Under each electrode holder hangs a small graphite electrode. We need the piece between them: four per machine, 240 a year.

Datum: the holder plate's flat underside.
- From its middle an M10 x 1.5 stud hangs down 10 mm. The piece must clamp the plate against the stud's shoulder on the other side.
- Electrode: about 15 g, with a round stem of 9.97 mm, 13 mm long, above a block 19 mm square. The block must seat flat against the piece, and the stem must come out and go back with one small hand tool.
- Nothing may stand out beyond the block's sides.
- Dielectric oil and graphite dust; no coating that could flake.

A round bar of 19 mm, as wide as the electrode's block, needs only facing, drilling and threading. 303 stainless cuts freely and needs no coating in oil. The shank is 40 mm long.

The upper end is tapped M10 for 13 mm. The stud enters 10 mm, so the shank's face meets the plate before the stud reaches the end of the thread, and clamps it.

The lower end has a 10 mm bore, 14 mm deep, for the 13 mm stem. The block therefore seats on the end face and the stem doesn't bottom. An M4 set screw, 7 mm up, holds the stem from one side. The wall there is 4.5 mm, so a 4 mm long screw stays below the surface.

There are no spanner flats. The shank is held in soft jaws when it is tightened.

The model, in OpenSCAD:

```openscad
// Shank. Its origin is the middle of the lower end face, on which the electrode's block seats; the holder plate's underside lies at z = 40.

$fn = 96;

lead_in = 0.5;
edge = 1;
spigot_thread = [10, 1.5];
shank_d = 19;
shank_l = 40;
shank_thread_l = 13;
stem_d = 10;
stem_l = 13;
stem_screw_z = 7;

core_r = (spigot_thread[0] - spigot_thread[1]) / 2;
thread_r = spigot_thread[0] / 2;

difference() {
    rotate_extrude()
        polygon([
            [stem_d / 2, lead_in],
            [stem_d / 2 + lead_in, 0],
            [shank_d / 2 - lead_in, 0],
            [shank_d / 2, lead_in],
            [shank_d / 2, shank_l - lead_in],
            [shank_d / 2 - lead_in, shank_l],
            [thread_r, shank_l],
            [thread_r, shank_l - shank_thread_l],
            [core_r, shank_l - shank_thread_l],
            [core_r, stem_l + edge],
            [stem_d / 2, stem_l + edge]
        ]);

    // M4 set screw, through the wall on the -X side only
    translate([-shank_d, 0, stem_screw_z])
        rotate([0, 90, 0])
            cylinder(d = 4, h = shank_d);
}
```
